The housing of a 12 V brushed motor, 50,000 a year, must also carry the magnets' flux, together with a separate 0.6 mm steel sleeve, within 42 mm overall. From its mounting face at z = 0 it needs a 13 mm boss 4 mm high in front for a bronze bush 11.09 × 4, and two M3 threads 25 mm apart at 0 and 180°; inside, two magnets of 33.7 mm outside diameter, 140° wide, centred at 90 and 270°, are glued in from z = 3.5 to 38.5, pushed toward 0° by a spring at 180° until the adhesive sets, while a fan blows outward from z = 40.5 to 44.8. At z = 54.7 a plastic cap closes it, with a 33.8 mm spigot, a key 7.9 mm wide and 1.4 deep at 180°, and two ledges 4.3 mm wide, 3.1 mm below the rim, at 90 and 270°, by which it must be held against shaking.

Flux needs steel all round, and a cup with a boss is a deep-drawing job, so the can is drawn from DC01, pierced and zinc-plated. Its 1 mm wall fits over the magnets at 33.8 mm inside and makes 35.8 mm outside.

The boss is drawn with the cup. Its 11 mm inside grips the bush by 0.09 mm, so no separate bearing holder is needed.

One millimetre of sheet holds too little thread. Collars drawn up round the screw holes raise it to 2.1 mm, about four turns of M3.

Half-sheared stops locate the magnets: four at their front ends and one at a side edge of each. They cost no extra pieces.

At the rim, a notch 8 mm wide sets the cap's angle, and two tabs 4 mm wide are folded on to its ledges. Two vents, 7 × 12 mm, open from z = 40.6 to 47.6, beside the fan and clear of the magnets.

CAD program (CadQuery, mm):

```python
"""Motor can."""

from math import asin, cos, degrees, radians, sin
import cadquery as cq

MOTOR_SCREW_SPACING = 25
MOTOR_THREAD = 3
CAN_D, CAN_L, CAN_T, CAN_CORNER = 35.8, 54.7, 1, 2
CAN_BOSS_D, CAN_BOSS_H, CAN_BOSS_HOLE, CAN_BOSS_CORNER = 13, 4, 7, 0.5  # 540 motor face
COLLAR_D, COLLAR_H, COLLAR_TAPER = 4, 1.1, 0.25  # collars drawn from the metal of their holes carry the motor's threads
RIM_BANDS, RIM_STEP = (4, 1.6), 0.05  # the mouth is sized in two steps, so far from the rim
VENT_W, VENT_L, VENT_Z = 7, 12, 44.1
LANCE_R, LANCE_DEPTH, LANCE_ANGLE, LANCE_Z = 1.35, 0.7, 30, 3.5
SIDE_LANCE_Z = 21  # under the sleeve
TAB_W, TAB_L, TAB_BEND = 4, 3.1, 0.3
KEY_W, KEY_L = 8, 1.5
POLE_ANGLE = 90  # middle of the first magnet; the second lies opposite
MAGNET_ARC = 140
NOTCH_R = 14.3
CAN_R, BORE_R = CAN_D / 2, CAN_D / 2 - CAN_T


def polar(r, angle):
    return (r * cos(radians(angle)), r * sin(radians(angle)))


def outline(*corners):
    """A closed outline; a third number rounds that corner."""
    points = [corner[:2] for corner in corners]
    sketch = cq.Sketch().polygon([*points, points[0]])
    for x, y, *radius in corners:
        if radius:
            sketch = sketch.reset().vertices(cq.NearestToPointSelector((x, y, 0))).fillet(radius[0])
    return sketch.reset()


def turned(corners, start=0, angle=360):
    """A section of (radius, z) corners, turned about Z from the start angle."""
    return (
        cq.Workplane("XZ")
        .placeSketch(outline(*corners))
        .revolve(angle, (0, 0, 0), (0, 1, 0))
        .rotate((0, 0, 0), (0, 0, 1), start)
    )


def can_section():
    """The outside and the inside of the drawn cup, each from the axis to the rim."""
    hole_r = CAN_BOSS_HOLE / 2
    boss, small, large = CAN_BOSS_D / 2, CAN_BOSS_CORNER, CAN_BOSS_CORNER + CAN_T
    bands = [(CAN_R + (k + up) * RIM_STEP, CAN_L - band + up * RIM_STEP) for k, band in enumerate(RIM_BANDS) for up in (0, 1)]
    outside = [(hole_r, -CAN_BOSS_H), (boss, -CAN_BOSS_H, large), (boss, 0, small), (CAN_R, 0, CAN_CORNER), *bands, (bands[-1][0], CAN_L)]
    inside = [(hole_r, CAN_T - CAN_BOSS_H), (boss - CAN_T, CAN_T - CAN_BOSS_H, small), (boss - CAN_T, CAN_T, large),
              (BORE_R, CAN_T, CAN_CORNER - CAN_T), (BORE_R, CAN_L)]
    return outside, inside


def lance_places():
    """Each stop's sheared edge: x outward, z toward the magnet that it holds."""
    ends = [cq.Plane((*polar(CAN_R, a), LANCE_Z), (*polar(1, a), 0), (0, 0, 1))
            for middle in (POLE_ANGLE, POLE_ANGLE + 180) for a in (middle - LANCE_ANGLE, middle + LANCE_ANGLE)]
    sides = [cq.Plane((*polar(CAN_R, a), SIDE_LANCE_Z), (*polar(1, a), 0), (*polar(1, a + way), 0))
             for a, way in ((POLE_ANGLE - MAGNET_ARC / 2, 90), (MAGNET_ARC / 2 - POLE_ANGLE, -90))]
    return [cq.Location(place) for place in ends + sides]


def collars():
    r, top = COLLAR_D / 2, CAN_T + COLLAR_H
    collar = turned([(0, CAN_T / 2), (r + 0.6, CAN_T / 2), (r + 0.6, CAN_T), (r, CAN_T, 0.3), (r - COLLAR_TAPER, top, 0.2), (0, top)])
    return [collar.translate((*polar(MOTOR_SCREW_SPACING / 2, a), 0)) for a in (0, 180)]


outside, inside = can_section()
ledge, tab_angle = CAN_L - TAB_L, 2 * degrees(asin(TAB_W / CAN_D))
part = turned([*outside, *reversed(inside)], -30)

# Two tabs of the rim are folded down on the end cap
root, tip = ledge - 2 * TAB_BEND, NOTCH_R + 0.2
rim = [(BORE_R - 1, root), (CAN_R + 1, root), (CAN_R + 1, CAN_L), (BORE_R - 1, CAN_L)]
tab = [(BORE_R, root), (CAN_R, root), (CAN_R, ledge + CAN_T, TAB_BEND + CAN_T), (tip, ledge + CAN_T), (tip, ledge), (BORE_R, ledge, TAB_BEND)]
for middle in (90, 270):
    part = part.cut(turned(rim, middle - tab_angle / 2, tab_angle))
    part = part.union(turned(tab, middle - tab_angle / 2, tab_angle))

# Half-sheared stops for the magnets
hood = (
    cq.Workplane("XY")
    .polyline([(-LANCE_DEPTH, 0), (0.2, 0), (0.2, -LANCE_R - 0.2), (-LANCE_DEPTH, LANCE_DEPTH - LANCE_R)])
    .close()
    .revolve(180, (0, 0, 0), (1, 0, 0))
    .val()
)
for place in lance_places():
    part = part.union(cq.Workplane(obj=hood.moved(place * cq.Location((-CAN_T, 0, 0)))))
for place in lance_places():
    part = part.cut(cq.Workplane(obj=hood.moved(place)))

for collar in collars():
    part = part.union(collar)
part = part.cut(
    cq.Workplane("XY")
    .polarArray(MOTOR_SCREW_SPACING / 2, 0, 360, 2)
    .circle(MOTOR_THREAD / 2)
    .extrude(3 * CAN_T, both=True)
)
part = part.cut(cq.Workplane("YZ").center(0, VENT_Z).slot2D(VENT_L, VENT_W).extrude(CAN_D, both=True))
part = part.cut(cq.Workplane("XY").box(4 * CAN_T, KEY_W, 2 * KEY_L).translate((-CAN_R, 0, CAN_L)))

result = part
```
